- Closes the rear of a valve chamber at 345 bar (520 bar in proof), backs the ball's spring and keeps the valve seat in place.
- Datum: the seat's ball-side face; heights run to the rear.
- Chamber: 14.0 mm bore to 14.8 mm, M16 x 1 thread from 16.3 mm to the body's rear face at 30.5 mm.
- Water enters from the side through a 7 mm hole at 5 mm and must reach the ball: 40 L/min.
- Ball: 7.94 mm, centre at 2.6 mm shut, 4.65 mm open.
- Spring: 7.8 mm outside, resting on the ball; 20.7 mm long when shut, starting at 5.3 mm.
- Seat: 10.95 mm across, may lift 0.2 mm at most.
- Thrust: 5.3 kN. Water to 150 °C.
- 50,000 a year; removable with a spanner.

One turned piece does the three jobs. It is C360 brass from 19.05 mm hexagon bar, and its 5 mm head tightens on the body's rear face. That fixes the skirt's end 0.2 mm above the seat, close enough to hold the seat without pinching it.

The skirt is 11.5 mm outside, so water can run round it in the 14 mm chamber, and 9 mm inside, which keeps the ball near the axis. Two 4.5 mm drillings cross at 4.5 mm height and give four openings level with the lifted ball. Behind them an 8.5 mm bore guides the spring up to its floor at 26 mm.

The O-ring, 11.5 x 1.5, sits in front of the thread and is squeezed 20%, so the thread stays dry. About 10 mm of M16 x 1 carries the 5.3 kN at roughly 22 MPa in shear. A relief under the head lets it seat flat.

CAD program (CadQuery, mm):

```python
"""Plug. Its head is tightened on the body; its skirt keeps the seat in, and lets the water in to the ball.

z runs to the rear from the axis of the water's side hole; the seat's ball-side face, the brief's datum, is at z = -5.
"""

import math

import cadquery as cq

BODY_END = 25.5
PLUG_THREAD = 16
PLUG_HEX = 19.05
PLUG_TOP = BODY_END + 5
PLUG_THREAD_FROM = 12.8
CHAMBER = 14
SEAT_FACE = -5
FIT = 0.05
END_PLAY = 0.2
PLUG_GROOVE = (11.6, 6, 8.15)
PLUG_RELIEF = (14.5, BODY_END - 2, BODY_END)
SKIRT, SKIRT_BORE, SKIRT_END, CROSS_HOLE, CROSS_HOLE_AT, SPRING_BORE, SPRING_FLOOR = 11.5, 9, 4, 4.5, -0.5, 8.5, 21


def section(*points):
    """Half a round piece, from (diameter, z) points."""
    return cq.Workplane("XZ").polyline([(d / 2, z) for d, z in points]).close()


def grooved(d, groove):
    root, start, end = groove
    return [(d, start), (root, start), (root, end), (d, end)]


def crowned(across_flats, z0, z1):
    """A hexagon's length, with chamfers at both ends."""
    return [(across_flats - 0.6, z0), (across_flats + 4, z0 + 1.8), (across_flats + 4, z1 - 1.8), (across_flats - 0.6, z1)]


def hex_piece(across_flats, outside, inside):
    """Hexagon bar, turned to an outside and an inside profile."""
    turned = section(*outside, *inside).revolve(360, (0, 0, 0), (0, 1, 0))
    return (
        cq.Workplane("XY", origin=(0, 0, outside[0][1]))
        .polygon(6, across_flats / math.cos(math.pi / 6))
        .extrude(outside[-1][1] - outside[0][1])
        .intersect(turned)
    )


LAND, PLUG_TIP = CHAMBER - FIT, SEAT_FACE + END_PLAY
PLUG_SHANK = [(SKIRT - 0.4, PLUG_TIP), (SKIRT, PLUG_TIP + 0.2), (SKIRT, SKIRT_END), (LAND - 1, SKIRT_END), (LAND, SKIRT_END + 0.8),
              *grooved(LAND, PLUG_GROOVE), (LAND, PLUG_THREAD_FROM), (PLUG_THREAD - 1.4, PLUG_THREAD_FROM), (PLUG_THREAD, PLUG_THREAD_FROM + 0.7),
              *grooved(PLUG_THREAD, PLUG_RELIEF)[:3]]

inside = [(0, PLUG_TOP), (0, SPRING_FLOOR), (SPRING_BORE, SPRING_FLOOR), (SPRING_BORE, SKIRT_END), (SKIRT_BORE, SKIRT_END), (SKIRT_BORE, PLUG_TIP)]
plug = hex_piece(PLUG_HEX, PLUG_SHANK + crowned(PLUG_HEX, BODY_END, PLUG_TOP), inside)
for plane in ("XZ", "YZ"):
    plug = plug.cut(
        cq.Workplane(plane, origin=(0, 0, CROSS_HOLE_AT)).circle(CROSS_HOLE / 2).extrude(CHAMBER / 2, both=True)
    )

result = plug
```
